- Cross-beam that carries a chuck cleaner over the loading station of a wafer grinder. The cleaner presses a stone and a brush on the chuck.
- Datum: index axis on the machine base; y rearward, z up.
- Two stainless posts, 50.8 mm square, stand at x = ±590, y = −105. Their tops are at z = 494.6.
- A stainless plate, 90 mm wide, 281 mm high and 12.7 mm thick, is joined to the front of the beam at x = 0. Its rear face is at y = −130.4. It holds the cleaner's air cylinder.
- Load: the cylinder pushes with up to 245 N. The reaction acts upward, 175 mm in front of the posts' plane.
- Below is the chamber's hood, its top at z = 464. The cabinet's frame begins at x = ±724.
- Splashes of pure water and slurry; nothing may flake off above the chuck.
- 30 a year.

The push acts well in front of the beam, so it twists the beam as well as bending it. A closed tube resists both. I take 50.8 × 3 mm square tube, which matches the posts in width and gives the plate a flat face.

Between the posts, 1180 mm apart, the tube's 210,000 mm⁴ let it bend by 245 × 1180³ / (48 × 200,000 × 210,000) = 0.2 mm, taken as resting freely on them. The twist is 245 × 175 = 43 N·m, half to each side, and moves the tools by about another 0.1 mm. The cylinder's stroke makes that up.

The tube is 304 stainless. It needs no paint that could flake onto the chuck, and it welds to posts and plate.

It is sawn square to 1240 mm and has no holes. The ends stand 4.6 mm beyond the posts, which leaves a land for the weld there.

The model, in build123d:

```python
"""Gantry beam. Origin: the middle of the tube, which lies at x = 0, y = -105, z = 520 from the index axis on the machine base; the axes point the same way."""

from build123d import *

TUBE, TUBE_WALL, TUBE_R = 50.8, 3, 4.5  # square tube: width, wall, outer corner radius
ADD, CUT = Mode.ADD, Mode.SUBTRACT
X = Vector(1, 0, 0)


def pair(half, middle=0):
    return middle - half, middle + half


def along_x(sketch, x0, x1, mode=ADD):
    """Extrudes a sketch in (y, z)."""
    extrude(Plane.YZ.offset(x0) * sketch, x1 - x0, dir=X, mode=mode)


GANTRY_X = 590


def tube_section():
    with BuildSketch() as section:
        RectangleRounded(TUBE, TUBE, TUBE_R)
        RectangleRounded(TUBE - 2 * TUBE_WALL, TUBE - 2 * TUBE_WALL, TUBE_R - TUBE_WALL, mode=CUT)
    return section.sketch


with BuildPart() as beam:
    along_x(tube_section(), *pair(GANTRY_X + 30))

result = beam.part
```
